An electrical box's 1 kg door hangs on two butt hinges whose pins lie below the box's floor, and each hinge needs a foot that ties its fixed leaf to that floor. Measured from the middle of the pin, with y back and z up, the leaf is 40 mm wide and stands upright to z 20 with its rear face at y 2.3; the floor's underside is at z 8, has M4 threads at x ±12, y 15, and is open over a width of 42 mm as far back as y 5.8. The door swings 180° and puts about 5 N of weight on each foot, indoors, and 4,000 feet are needed a year.

An angle does this job: one leg lies under the floor and the other rises through the opening behind the hinge leaf. It is laser-cut from 1.5 mm DC01 and bent once. The foot is spot-welded to the leaf and powder coated afterwards, so no paint is burnt.

The upright ends level with the leaf at z 20. Above the bend it has 10.5 mm of flat height for the welds. The bend's 1.5 mm inner radius ends at y 5.3, which leaves 0.5 mm to the back of the opening.

The foot is 40 mm wide, like the leaf, with 1 mm free on each side. Its level leg runs back to y 24, 9 mm past the screws' centres. The two 4.5 mm holes give each M4 screw 0.25 mm all round, enough to set the door straight before tightening. With 5 N to carry, thicker sheet would gain nothing.

The part in CadQuery (millimetres):

```python
"""Hinge foot."""

import cadquery as cq

SHEET = 1.5
M4_CLEAR = 4.5
BUTT_HINGE_L = 40  # length along the pin
BUTT_HINGE_W = 40  # width, open flat
BUTT_HINGE_K = 4.6  # knuckle diameter
DOOR_SKIRT = 8
KNUCKLE = BUTT_HINGE_K / 2
HINGE_Z = -DOOR_SKIRT
HINGE_HOLES = [(-12, 15), (12, 15)]

upright, level = KNUCKLE + SHEET, -HINGE_Z  # the inner faces of the bend

foot = (  # about the hinge's pin
    cq.Workplane("YZ")
    .polyline(
        [
            (KNUCKLE, BUTT_HINGE_W / 2),
            (KNUCKLE, level - SHEET),
            (24, level - SHEET),
            (24, level),
            (upright, level),
            (upright, BUTT_HINGE_W / 2),
        ]
    )
    .close()
    .extrude(BUTT_HINGE_L / 2, both=True)
)

# the bend, inside and outside
foot = foot.edges(cq.selectors.NearestToPointSelector((0, upright, level))).fillet(SHEET)
foot = foot.edges(cq.selectors.NearestToPointSelector((0, KNUCKLE, level - SHEET))).fillet(2 * SHEET)

foot = foot.cut(
    cq.Workplane("XY", origin=(0, 0, level))
    .pushPoints(HINGE_HOLES)
    .circle(M4_CLEAR / 2)
    .extrude(-SHEET)
)

result = foot
```
